We need the housing that guides a small slide latch behind a 0.76 mm steel panel. There are four in a cabinet, so 16,000 a year.

Datum: centre of the latch's hole in the panel, z 0 on the outer face and positive inward; the bolt shoots toward +x.

The bolt's body is 17.4 mm wide, from x −13.5 to 20.5 and z 1 to 13.7. It must slide back 6 mm and stop at both ends. Its tongue, 14 mm wide, leaves at +x.

A spring of 9 mm outside diameter, centred at z 8.5, bears on the housing at x −25.5 and pushes with up to 5.4 N.

An outer bezel holds the housing against the panel. It has two legs, 10 mm wide, centred on x 0. They pass at y ±10.7, leaning in 1 degree, and their barbs hook over the housing's back at z 15.8.

Indoor use, no grease.

The forces are a few newtons, but the shape has a track, a spring pocket, two stops and snap edges. One ABS moulding gives all of them, and 16,000 a year carries the tool.

The case is a box open toward the panel, so it parts at its rim and needs no slides. Walls are 1.5 mm with 1 degree of draft. The track is 18 mm wide at the rim, 0.3 mm clear of the bolt at each side, and runs from x −19.5 to 20.5: 6 mm more than the bolt's length, which sets the stroke. At the front, shoulders beside a 14.6 mm exit stop the body and pass the tongue. A 10 mm pocket behind holds the spring in line.

The outside is 21 mm wide and its back lies at z 15.5, so the barbs catch with 0.3 mm to spare for the panel's paint. Ribs stand 0.2 mm from each side of the legs and locate the case along x.

The part in OpenSCAD (millimetres):

```openscad
// Latch case.

$fn = 96;

THIN = 0.76;
LATCH_STROKE = 6;
BEZEL_LEG = 10;
WALL = 1.5;
ROUND = 0.4;
DRAFT = 1;
CASE_FROM = -27;
CASE_TO = 22;
CASE_WIDTH = 21;
CASE_DEPTH = 15.5;
BOLT_TAIL = -13.5;
CUP_TO = CASE_TO - WALL;
TONGUE_WIDTH = 14;
LATCH_SPRING_OUTER = 9;
SPRING_POCKET = LATCH_SPRING_OUTER + 1;

track_from = BOLT_TAIL - LATCH_STROKE;
body_from = track_from - WALL;
eps = 0.01;

// how far a drafted wall leans in over a height
function lean(height) = height * tan(DRAFT);

// angles of a round, from the drafted wall up to the flat top
function round_angles(r) =
    r > 0 ? [for (i = [0:24]) DRAFT + (90 - DRAFT) * i / 24] : [90];

// drafted block between two x positions, symmetric about the x axis
module drafted_box(from, to, width, height) {
    length = to - from;
    translate([(from + to) / 2, 0, 0])
        linear_extrude(height = height,
                       scale = [1 - 2 * lean(height) / length,
                                1 - 2 * lean(height) / width])
            square([length, width], center = true);
}

// the same block with its upright and top edges rounded
module rounded_box(from, to, width, height) {
    top = height - ROUND;
    inset = lean(top) + ROUND / cos(DRAFT);
    translate([(from + to) / 2, 0, 0])
        hull()
            for (i = [-1, 1], j = [-1, 1]) {
                translate([i * ((to - from) / 2 - ROUND), j * (width / 2 - ROUND), 0])
                    cylinder(h = ROUND, r1 = ROUND, r2 = 0);
                translate([i * ((to - from) / 2 - inset), j * (width / 2 - inset), top])
                    rotate_extrude()
                        polygon(concat(
                            [[0, ROUND * sin(DRAFT)]],
                            [for (a = round_angles(ROUND)) ROUND * [cos(a), sin(a)]]
                        ));
            }
}

// conical blend where two drafted walls meet in an inner corner
module inner_corner(height, r = 0) {
    centre = [lean(height - r) + r / cos(DRAFT), height - r];
    rotate_extrude(angle = 90)
        polygon(concat(
            [[0, 0]],
            [for (a = round_angles(r)) centre + r * [-cos(a), sin(a)]],
            [[WALL, height], [WALL, 0]]
        ));
}

// The bolt's track, the spring's pocket and the tongue's way out.
module case_hollow() {
    track_width = CASE_WIDTH - 2 * WALL;
    tongue_way = TONGUE_WIDTH + 0.6;
    height = CASE_DEPTH - THIN - WALL + eps;

    translate([0, 0, THIN - eps]) {
        rounded_box(CASE_FROM + WALL, track_from + 2 * WALL, SPRING_POCKET, height);
        rounded_box(track_from, CUP_TO, track_width, height);
        rounded_box(CUP_TO - 2 * WALL, CASE_TO + 2 * WALL, tongue_way, height);
        for (side = [0, 1])
            mirror([0, side, 0]) {
                translate([track_from, -SPRING_POCKET / 2, 0])
                    inner_corner(height, ROUND);
                translate([CUP_TO, -tongue_way / 2, 0])
                    rotate([0, 0, 90])
                        inner_corner(height, ROUND);
            }
    }
}

module case_body() {
    spring_width = SPRING_POCKET + 2 * WALL;
    height = CASE_DEPTH - THIN;

    translate([0, 0, THIN]) {
        drafted_box(CASE_FROM, body_from + 2 * WALL, spring_width, height);
        drafted_box(body_from, CASE_TO, CASE_WIDTH, height);
        for (side = [0, 1])
            mirror([0, side, 0])
                translate([body_from, -spring_width / 2, 0])
                    inner_corner(height);
    }
}

// ribs beside the bezel's legs
module ribs() {
    for (side = [-1, 1])
        translate([side * (BEZEL_LEG + 1.9) / 2, 0, THIN])
            drafted_box(-WALL / 2, WALL / 2, CASE_WIDTH + 2 * WALL, CASE_DEPTH - THIN - 3);
}

difference() {
    union() {
        case_body();
        ribs();
    }
    case_hollow();
}
```
